I need the first gear of a robot arm's turning axis. All distances are from the servo motor's flange face, along its shaft. The shaft is 35 mm in diameter and 55 long, with a 10 x 8 mm key sunk 5 mm, from 8 to 48, and an M8 thread in its end. A 62 x 85 x 12 lip seal runs on your part from 8 to 20. The driven wheel has 83 teeth, module 2.5, 20° pressure angle; its face lies from 138 to 156, with its axis 131.25 mm from the motor's. A needle bearing for a 25 mm journal sits from 159 to 171. The motor goes in with your part already on it, through the fitted seal. Peak torque is 47 N m, reversing, at up to 4,000 rpm in grease. We can't grind tooth flanks after hardening. 1,500 a year.

The centre distance fixes 22 teeth: 2 × 131.25/2.5 − 83. Their tips are 60 mm across, so they pass the 62 mm seal without cutting its lip. The teeth run from 137 to 157 mm and overlap the wheel by 1 mm at each end.

The peak tooth force is 47/0.0275 = 1,710 N. Over 18 mm of contact that is about 115 MPa at the tooth root, easy for case-hardened 16MnCr5 with flanks left as hobbed and hardened. Unsupported, the same force would bend the motor's shaft from 147 mm out, so a ground 25 mm journal beyond the teeth runs in the needle bearing.

The 62 mm hub is ground as the seal's track and has the keyed bore. Behind the teeth the shank drops to 46 mm, under the 48.75 mm root circle, so the hob runs out freely. A long M8 screw draws the gear against the shaft's end; its head sinks into the journal.

The hub follows the teeth through the seal, so its front edge, at 65 mm, has a smooth 20° lead-in, from 58 mm up to 62 mm across over a length of 5.5 mm. A 0.5 mm chamfer at 45° would start at 61 mm, about the size of the free lip, so the edge could cut the lip or fold it over. The lead-in is polished after the track is ground, so that no burr is left where they meet.

The part in CadQuery (millimetres):

```python
"""Turn input gear."""

import math
import cadquery as cq

LEAD_IN = 0.5
BACKLASH = 0.05  # of the module, off each wheel's teeth
PRESSURE_ANGLE = 20
KEY_W, KEY_H, KEY_SUNK = 10, 8, 5  # DIN 6885

SHAFT, SHAFT_L = 35, 55  # the motor's
SCREW_CLEAR, SCREW_COUNTERBORE = 9, 14  # M8 draw screw
MODULE, COUNT, TEETH_Z0, TEETH_Z1 = 2.5, 22, 137, 157
NEEDLE_D, NEEDLE_L = 25, 12  # DIN 618 HK 2512; it takes the tooth force off the motor's shaft
START, HUB, SHANK = 5, 62, 46
SEAL_D, SEAL_L = 58, 5.5  # the hub's way into the fitted lip seal, at 20 degrees: diameter at its front edge, length; polished

TIP = MODULE * (COUNT + 2)
RELIEF = SHAFT_L - 5
HUB_END = SHAFT_L + 10
END = TEETH_Z1 + NEEDLE_L + 1


def polar(r, angle):
    return r * math.cos(math.radians(angle)), r * math.sin(math.radians(angle))


def tooth_half_angle(module, count, r, pressure_angle=PRESSURE_ANGLE):
    """Half the angle, in degrees, that an involute tooth spans at radius r."""
    alpha = math.radians(pressure_angle)
    roll = math.acos(min(1, module * count / 2 * math.cos(alpha) / r))
    return math.degrees((math.pi / 2 - BACKLASH) / count + math.tan(alpha) - alpha - math.tan(roll) + roll)


def tooth_gaps(module, count, z0, z1):
    """The spaces between the teeth of an involute spur wheel with a tooth on +x."""
    pitch_r = module * count / 2
    root, tip = pitch_r - 1.25 * module, pitch_r + module
    foot = max(root, pitch_r * math.cos(math.radians(PRESSURE_ANGLE)))
    middle, beyond = (foot + tip) / 2, tip + module
    tip_angle = tooth_half_angle(module, count, tip)

    gaps = cq.Workplane("XY", origin=(0, 0, z0))
    for k in range(count):
        def at(r, side, tooth):
            return polar(r, 360 * tooth / count + side * tooth_half_angle(module, count, r))

        gaps = (
            gaps.moveTo(*polar(beyond, 360 * k / count + tip_angle))
            .lineTo(*at(tip, 1, k))
            .threePointArc(at(middle, 1, k), at(foot, 1, k))
            .lineTo(*at(root, 1, k))
            .lineTo(*at(root, -1, k + 1))
            .lineTo(*at(foot, -1, k + 1))
            .threePointArc(at(middle, -1, k + 1), at(tip, -1, k + 1))
            .lineTo(*polar(beyond, 360 * (k + 1) / count - tip_angle))
            .close()
        )
    return gaps.extrude(z1 - z0)


# (radius, z) of the turned blank: up the outside, then down the bore
outside = [
    (HUB / 2 - LEAD_IN, START),
    (HUB / 2, START + LEAD_IN),
    (HUB / 2, HUB_END - SEAL_L),
    (SEAL_D / 2, HUB_END),
    (SHANK / 2, HUB_END),
    (SHANK / 2, TEETH_Z0),
    (TIP / 2, TEETH_Z0),
    (TIP / 2, TEETH_Z1 - LEAD_IN),
    (TIP / 2 - LEAD_IN, TEETH_Z1),
    (NEEDLE_D / 2, TEETH_Z1),
    (NEEDLE_D / 2, END - LEAD_IN),
    (NEEDLE_D / 2 - LEAD_IN, END),
]
inside = [
    (SCREW_COUNTERBORE / 2, END),
    (SCREW_COUNTERBORE / 2, TEETH_Z1),
    (SCREW_CLEAR / 2, TEETH_Z1),
    (SCREW_CLEAR / 2, SHAFT_L),
    (SHAFT / 2 + 4.5, SHAFT_L),
    (SHAFT / 2 + 4.5, RELIEF),
    (SHAFT / 2, RELIEF),
    (SHAFT / 2, START + LEAD_IN),
    (SHAFT / 2 + LEAD_IN, START),
]
blank = cq.Workplane("XZ").polyline(outside + inside).close().revolve(360, (0, 0, 0), (0, 1, 0))

# From the axis to the keyway's floor
keyway_depth = SHAFT / 2 + KEY_H - KEY_SUNK + 0.3
keyway = cq.Workplane("XY", origin=(0, 0, START)).box(
    keyway_depth, KEY_W, RELIEF - START, centered=(False, True, False)
)

result = blank.cut(tooth_gaps(MODULE, COUNT, TEETH_Z0, TEETH_Z1)).cut(keyway)
```
